Twenty-four lead-acid cells, 450 kg with their tray, ride in a tow tractor and roll out sideways for charging. Two identical pieces of yours, 240 a year, must enclose them on all four sides.

From the middle of the tray's underside: the floor is a 4 mm plate, 804 × 400 mm with 8 mm corner radii, and the pieces are welded on it. The cells stand on the floor as a block of 792 × 390 mm. Their cases end at z 476 and their poles at z 500. At each short end six live poles, 24 mm thick and 65 mm apart, stand in a row 363.5 mm from the middle; insulated links, 13 mm thick, join some of them above z 500. The bay is 806 × 410 mm, with the long way across the truck.

Workshops sometimes lift the whole battery by four hooks, two at each short end, which must not touch the cells. Expect acid mist.

Each piece forms one long side and one short end, so two of them close the tray with one bend and one upright seam apiece. I laser-cut them from 4 mm S235 and bend them once, with an 8 mm outer radius to match the floor. Paint protects the steel from acid mist.

Inside, this leaves 796 × 392 mm: 4 mm of play along the cells and 2 mm across. The outside stays at 804 × 400 mm, clear of the bay.

The wall rises to z 513, which is 13 mm above the poles.

Two 25 mm lifting eyes sit in the short end, 260 mm apart. Their lower edge is at z 476.5, just over the cells' cases. A stiff tray can hang on two of its four hooks. Half the weight, 2.2 kN, then shears the 11.5 mm of metal above an eye with 2,200 / (2 × 11.5 × 4) = 24 MPa, which S235 bears easily.

Their spacing keeps the hooks off the cells: each eye lies midway between two poles. With the eyes 200 mm apart, a live pole would stand behind each, 22.5 mm inside the wall, and two hooks that reach it could short the cells through their chains. At 260 mm, any hook that passes a 25 mm eye clears the poles beside it by 32.5 − 12 − 12.5 = 8 mm. At one end insulated links cross there, 28 mm inside the wall, so the hooks may reach in 25 mm at most.

The part in CadQuery (millimetres):

```python
"""Tray wall. One long side and one end; two of them close the tray. z = 0 is the top of the tray's floor, 4 mm above its underside."""

import cadquery as cq

CELL = (198, 65)
CELLS = (4, 6)
TRAY_T = 4
TRAY_H = 513
TRAY = (CELLS[0] * CELL[0] + 2 * TRAY_T + 4, CELLS[1] * CELL[1] + 2 * TRAY_T + 2)

x, y, r = TRAY[0] / 2, TRAY[1] / 2, 2 * TRAY_T
wall = (
    cq.Workplane("XY")
    .moveTo(-x + TRAY_T, -y)
    .lineTo(x - r, -y)
    .tangentArcPoint((r, r))
    .lineTo(x, y - TRAY_T)
    .lineTo(x - TRAY_T, y - TRAY_T)
    .lineTo(x - TRAY_T, -y + r)
    .tangentArcPoint((TRAY_T - r, TRAY_T - r))
    .lineTo(-x + TRAY_T, -y + TRAY_T)
    .close()
    .extrude(TRAY_H - TRAY_T)
)

# lifting eyes, each midway between two poles
eyes = (
    cq.Workplane("YZ")
    .center(0, TRAY_H - TRAY_T - 24)
    .pushPoints([(-2 * CELL[1], 0), (2 * CELL[1], 0)])
    .circle(25 / 2)
    .extrude(TRAY[0])
)

result = wall.cut(eyes)
```
